- Holds a lithium pouch cell down on the floor of a small quadcopter, through crashes and upside-down landings.
- Datum: top of the floor, at the centre of the cell's bay.
- The floor is flat ABS. Low ribs round the bay leave 21 × 27.5 mm.
- The cell measures 20.5 × 27 × 7.2 mm and weighs 5.5 g. Its long edges are rounded by 1.5 mm.
- A circuit board hangs 8.3 mm above the floor. The cell may swell by 0.5 mm with age and mustn't touch it.
- 200,000 a year.

The height settles the thickness: 8.3 − 7.2 leaves 1.1 mm, and a pad of 0.5 keeps 0.6 for swelling. Foam tape with adhesive on both faces needs no clamp over the cell, so nothing presses on the pouch or the board, and the foam evens out small bumps in the pouch.

The cell's flat underside is 20.5 − 3 = 17.5 mm wide. I make the pad 16 by 22 mm, so all of it bears and no sticky edge shows beyond the cell. That gives about 350 mm² of adhesive for 5.5 g.

It is cut from strip with a steel-rule die. The corners have a radius of 1 mm, so they don't lift as easily when the backing is peeled off.

The model, in FreeCAD:

```python
"""Cell pad. Foam tape, sticky on both faces: it holds the cell on the hull's floor, so nothing presses on the board."""

import FreeCAD as App
import Part
from FreeCAD import Vector

PAD, PAD_ROUND = (16, 22, 0.5), 1

pad = Part.makeBox(PAD[0], PAD[1], PAD[2], Vector(-PAD[0] / 2, -PAD[1] / 2, 0))
corners = [e for e in pad.Edges if e.BoundBox.ZLength > PAD[2] / 2]
pad = pad.makeFillet(PAD_ROUND, corners)

result = pad
Part.show(result)
```
